- Steers a cargo box into place as staff push it up between a drone's legs; one sits in the crook of each leg.
- Origin: where the leg's horizontal and vertical axes cross. Inboard is toward the box.
- Box when latched: its side, at the seal tab, is 35 mm inboard and its top 34 mm down. It may arrive 8 mm too far outboard, and should end with no more than 1.5 mm of play.
- Leg, to bond to: a 26 mm square elbow with edges rounded to 12 and a 16 mm radius in the crook; a 24 mm collar from 30 to 44 mm down; a 20 mm strut below that.
- Side push: about 25 N. The box is card and must not be cut.
- Rain; 400 a year.

The box's top edge needs a ramp and then a stop. The ramp starts at the strut, 51 mm down, and rises 15 mm over 24 mm inboard, so it catches far more than 8 mm of error. It is 32° from level: the edge slides up as long as friction stays below 0.62. At 34 mm inboard it turns, with a 4 mm radius, into an upright face. The latched box's top edge sits level with that turn and keeps 1 to 1.5 mm of play.

Card wants a broad surface, so face and ramp are 10 mm wide. Behind them a single 1.6 mm web is enough for 25 N.

The back is cut to the shape of elbow, collar and strut, which locates the piece while its adhesive sets. Those curves and the pockets on both sides suit powder printing in PA12, with no tool to pay for.

The part in CadQuery (millimetres):

```python
"""Side guide. The gusset in the elbow's crook, in the elbow's frame: a web with a wide rim that centres the carton."""

import math
import cadquery as cq

WALL = 1.6
LEG_Y = 177
ELBOW, ELBOW_EDGE, ELBOW_IN = 26, 12, 16
ELBOW_DROP, COLLAR_D, COLLAR_L = 44, 24, 14
STRUT_D = 20
BOND = 0.2
SIDE_GUIDE_Y, SIDE_GUIDE_Z, SIDE_GUIDE_W = 143, (-51, -36), 10  # from here the carton's top edge slides in to its place

face, (low, knee), half = SIDE_GUIDE_Y - LEG_Y, SIDE_GUIDE_Z, SIDE_GUIDE_W / 2
shape = [(face, -8), (face, knee), (-STRUT_D / 2, low), (-6, low), (-6, -8)]

# The web and its rim
pocket = (
    cq.Workplane("XY", origin=(0, 0, WALL / 2))
    .polyline(shape).close()
    .offset2D(-WALL, "intersection")
    .extrude(half - WALL / 2)
    .edges("|Z").edges("<X").edges("<Y").fillet(4 - WALL)
)
part = (
    cq.Workplane("XY")
    .polyline(shape).close()
    .extrude(half, both=True)
    .edges("|Z").edges("<X").edges("<Y").fillet(4)
    .cut(pocket)
    .cut(pocket.mirror("XY"))
)

# The elbow's arm, with its rounded edges
arm = (
    cq.Workplane("YZ", origin=(face, 0, 0))
    .rect(ELBOW, ELBOW)
    .extrude(-face)
    .edges("|X").fillet(ELBOW_EDGE)
)

# The elbow's crook, where only the web meets it
h = ELBOW / 2
neck = ELBOW_DROP - COLLAR_L
bend = -h - ELBOW_IN
mid = bend + ELBOW_IN / math.sqrt(2)
crook = (
    cq.Workplane("XY")
    .moveTo(bend, 0)
    .lineTo(bend, -h)
    .threePointArc((mid, mid), (-h, bend))
    .lineTo(-h, -neck)
    .lineTo(0, -neck)
    .lineTo(0, 0)
    .close()
    .extrude(h - ELBOW_EDGE, both=True)
)

# The strut and the collar, with the lead-in at the collar's mouth
bore = (STRUT_D + BOND) / 2
strut = (
    cq.Workplane("XY")
    .polyline([
        (0, low),
        (-bore, low),
        (-bore, 0.5 - ELBOW_DROP),
        (-bore - 0.5, -ELBOW_DROP),
        (-COLLAR_D / 2, -ELBOW_DROP),
        (-COLLAR_D / 2, 0),
        (0, 0),
    ])
    .close()
    .revolve(360, (0, 0, 0), (0, 1, 0))
)

result = part.cut(arm).cut(crook).cut(strut)
```
